Four batteries, each 65 × 151 × 94 mm and 2.6 kg, stand side by side in a robot's base and need a floor under them; two floors are needed a year. It hangs from two cross plates and two beams, whose undersides are level, 30 mm above the ground. With x from the front plate's centre line and y from the robot's, M4 threads are at x = 0 and 272, y = ±140, and at x = 137, y = ±43. The batteries fill x = 8 to 268 and y = −203 to −52; their bottom edges are rounded by 2 mm. They must not slide out sideways, yet must lift out by hand from that side. A 1.5 kg computer takes M4 screws at x = 31 and 243, y = 127, and a small sensor at x = 67 and 93, y = 0. Keep 22 mm of ground clearance; the wheels begin at x = 284.

The tray has to be thin, because its thickness comes straight off the ground clearance. I use 2 mm 5052, laser-cut and bent, which takes an inside radius of 2 mm. The underside is then 28 mm above the ground.

The two side edges turn up to 24 mm overall. The lip's inner face is at 203 mm, so it stops the batteries' feet. A battery has to rise only 22 mm to pass over it. The lips also stiffen the sheet: if one carries half the batteries' weight over 272 mm, it sees 1.7 N m, or about 9 MPa.

The other two edges stay flat, since the cross plates stand there. All ten holes are 4.5 mm, for screws from below. The sheet is 286 mm long and 410 mm wide.

The part in CadQuery (millimetres):

```python
"""Battery tray. Here x = 0 lies 80 mm behind the front cross plate's centre line, so the brief's x is 80 more; z = 0 is the ground."""

import cadquery as cq

M4_CLEAR = 4.5
PLATE_T, SHEET_T, BEND_R = 8, 2, 2
FRAME_LOW = 30
BAY_FRONT_X = -76
BAY_REAR_X = 188
SPINE_Y = 43
TRAY_HALF, TRAY_LIP_Z = 205, 52


def grid(firsts, seconds):
    return [(a, b) for a in firsts for b in seconds]


def pair(offset):
    return -offset, offset


BULKHEAD_X = (BAY_FRONT_X - PLATE_T / 2, BAY_REAR_X + PLATE_T / 2)
TRAY_SCREW_X = 57
TRAY_SCREW_Y = 140
TRAY_SCREWS = grid(BULKHEAD_X, pair(TRAY_SCREW_Y)) + grid([TRAY_SCREW_X], pair(SPINE_Y))
# Length and the x, y of the seat
UNITS = {
    "Computer": (230, (57, 127)),
    "Inertial sensor": (44, (0, 0)),
}


def unit_screws(name):
    """The x, y of the screws that come through the tray into a bought box."""
    length, (x, y) = UNITS[name]
    return [(x + dx, y) for dx in pair(length / 2 - 9)]


BEND_OUT = BEND_R + SHEET_T
TRAY_X, TRAY_Z = (BAY_FRONT_X - PLATE_T - 4, BAY_REAR_X + PLATE_T + 2), FRAME_LOW - SHEET_T
TRAY_LENGTH = TRAY_X[1] - TRAY_X[0]


def trough(half, low, radius):
    """A block as long as the tray, up to the lip, with its two long lower edges rounded."""
    return (
        cq.Workplane("XY", origin=(TRAY_X[0], 0, low))
        .box(TRAY_LENGTH, 2 * half, TRAY_LIP_Z - low, centered=(False, True, False))
        .edges("|X and <Z")
        .fillet(radius)
    )


screw_holes = (
    cq.Workplane("XY", origin=(0, 0, TRAY_Z))
    .pushPoints(TRAY_SCREWS + unit_screws("Computer") + unit_screws("Inertial sensor"))
    .circle(M4_CLEAR / 2)
    .extrude(SHEET_T)
)

tray = (
    trough(TRAY_HALF, TRAY_Z, BEND_OUT)
    .cut(trough(TRAY_HALF - SHEET_T, FRAME_LOW, BEND_R))
    .cut(screw_holes)
)

result = tray
```
